On a levelling machine a toothed belt pulls a carriage along a beam. The belt runs behind the carriage plate, and this part joins the two. It also carries the rubber buffers that stop the carriage at both ends.

Datum: the plate's rear face, at the height of the part's axis; distances run rearward.
- Belt centre: 117 mm. A backing bar lies on the belt, its top 9.5 mm below the datum. Two M4 clamp screws pass down at 106 mm, 16 mm apart.
- Buffers: 20 mm across, M6 x 8 studs, facing both ways along the travel at 90 mm, 25.3 mm below the datum.
- Screw heads on the beam pass 36.3 mm below the datum.
- An M12 sensor stands upright at 33 mm.
- A sensor plate lies on top, 9.5 mm above the datum, with M5 screws at 51 and 67 mm.
- Belt pull is 215 N. A buffer's blow is 1,100 N.

We build 100 a year.

The buffer's blow decides this part. At 90 mm it bends the root with 1,100 x 0.09 = 99 N m.

The aluminium arm is 31.75 mm wide along the travel and 19.05 mm high, which fills the space between backing bar and sensor plate. Its section modulus of 3,200 mm³ keeps the root at 31 MPa. Two M5 threads in the end, 16 mm apart and 13 mm deep, hold it to the plate. The more loaded screw sees a pull of about 3.7 kN and, as the buffers sit 25.3 mm low, 1.8 kN of shear. Together that is about three quarters of an A2-70 thread's proof load, but a countersunk head bears less, so the joint is to be tested.

The buffers sit lower than the arm, so an 18 mm thick lug hangs down there. It is milled in one piece with the arm, with no joint to shake loose. It ends 34.8 mm below the axis and clears the screw heads by 1.5 mm. M6 threads enter it from both sides, 9.5 mm deep, without meeting.

From above come an M12 x 1 thread right through, which holds the sensor with one lock nut on the sensor plate, two M5 threads 11 mm deep and two 4.5 mm holes for the clamp's screws.

The part in build123d (millimetres):

```python
"""Belt arm. The origin is the middle of the end that stands on the carriage plate."""

import math
from build123d import *

FRONT = (0, -1, 0)
UP = (0, 0, 1)
SIDES = (-1, 1)
BELOW = (Align.CENTER, Align.CENTER, Align.MAX)
INCH = 25.4
PITCH = {3: 0.5, 4: 0.7, 5: 0.8, 6: 1, 8: 1.25}
CLEAR = {3: 3.4, 4: 4.5, 5: 5.5, 6: 6.6, 8: 9}
RAIL_W = 15
LOW_BLOCK_H = 24
BUFFER_STUD = 8
SENSOR_D = 12
BELT_PITCH = 5
BELT_HALF = 0.5
SWEEP_TEETH, HEAD_TEETH = 20, 27
SWEEP_R, HEAD_R = (n * BELT_PITCH / math.tau for n in (SWEEP_TEETH, HEAD_TEETH))
STUD_THROW = 1.5
SECTION_WALL = INCH / 4
SEAT = 0.5
LEDGE = 1.5
BEAM_Y = RAIL_W - SEAT
BEAM_TOP = 182.5
WEB_REAR = BEAM_Y + SECTION_WALL - SEAT
CHANNEL_SEAT = WEB_REAR + LOW_BLOCK_H
CHANNEL_FRONT = CHANNEL_SEAT - SEAT
RAIL_BAR_W = 0.75 * INCH - SEAT
RAIL_BAR_Y = CHANNEL_FRONT + SECTION_WALL - LEDGE + RAIL_BAR_W / 2
TOP_RAIL_Y = RAIL_BAR_Y + (RAIL_BAR_W - RAIL_W) / 2
STRIP_W = 0.75 * INCH
STRIPS = [(-295, BEAM_Y + STRIP_W / 2), (295, BEAM_Y + STRIP_W / 2), (-45, TOP_RAIL_Y)]
BELT_ARM_W = 1.25 * INCH
BLOCK_H = 0.75 * INCH
BLOCK_Z = BEAM_TOP + BLOCK_H / 2
CLAMP_SCREWS = 16
CLAMP_SCREW_Y = -11
BACKING_H = INCH / 4
TOP_BELT_Y, TOP_PULLEY_Z = 108, BLOCK_Z - STUD_THROW
TOP_BELT_TOP = TOP_PULLEY_Z + SWEEP_R + BELT_HALF
CARRIAGE_REAR = RAIL_W - LOW_BLOCK_H
BELT_ARM_H, BELT_ARM_L, BELT_ARM_SCREWS, BELT_ARM_TOP_Y = 0.75 * INCH, 125, 16, (42, 58)
BELT_ARM_Z = TOP_BELT_TOP + BACKING_H + BELT_ARM_H / 2
LUG_Y, LUG_W, LUG_LOW, LUG_BUFFER_Z = 81, 18, 188, 197.5
CARRIAGE_SENSORS = [(0, STRIPS[0][1]), (-45, 58)]


def pair(span, about=0):
    return [about + s * span / 2 for s in SIDES]


def drilled(d, depth, face, points, sink=0):
    """Holes from points on a face that looks along face, countersunk to the diameter sink."""
    with Locations(*[Plane(origin=p, z_dir=face) for p in points]):
        Cylinder(d / 2, depth, align=BELOW, mode=Mode.SUBTRACT)
        if sink:
            Cone(0, sink / 2, sink / 2, align=BELOW, mode=Mode.SUBTRACT)


def blind(d, depth, face, points):
    """Holes that end in the drill's point."""
    drilled(d, depth, face, points)
    with Locations(*[Plane(origin=p, z_dir=face).offset(-depth) for p in points]):
        Cone(0, d / 2, 0.3 * d, align=BELOW, mode=Mode.SUBTRACT)


def tapped(m, depth, face, points):
    """Blind threads, drilled three pitches deeper."""
    blind(m - PITCH[m], depth + 3 * PITCH[m], face, points)
    drilled(m, depth, face, points)


def block(xs, ys, zs, mode=Mode.ADD):
    with Locations((sum(xs) / 2, sum(ys) / 2, sum(zs) / 2)):
        Box(abs(xs[1] - xs[0]), abs(ys[1] - ys[0]), abs(zs[1] - zs[0]), mode=mode)


top = BELT_ARM_H / 2
with BuildPart() as arm:
    block(pair(BELT_ARM_W), (0, BELT_ARM_L), pair(BELT_ARM_H))
    tapped(5, 13, FRONT, [(x, 0, 0) for x in pair(BELT_ARM_SCREWS)])
    tapped(5, 11, UP, [(0, y - CARRIAGE_REAR, top) for y in BELT_ARM_TOP_Y])
    block(pair(BELT_ARM_W), pair(LUG_W, LUG_Y - CARRIAGE_REAR), (LUG_LOW - BELT_ARM_Z, -top))  # carries both buffers
    for s in SIDES:
        tapped(6, BUFFER_STUD + 1.5, (s, 0, 0), [(s * BELT_ARM_W / 2, LUG_Y - CARRIAGE_REAR, LUG_BUFFER_Z - BELT_ARM_Z)])
    drilled(SENSOR_D, BELT_ARM_H, UP, [(0, CARRIAGE_SENSORS[0][1] - CARRIAGE_REAR, top)])
    drilled(CLEAR[4], BELT_ARM_H, UP, [(x, TOP_BELT_Y + CLAMP_SCREW_Y - CARRIAGE_REAR, top) for x in pair(CLAMP_SCREWS)])

result = arm.part
```
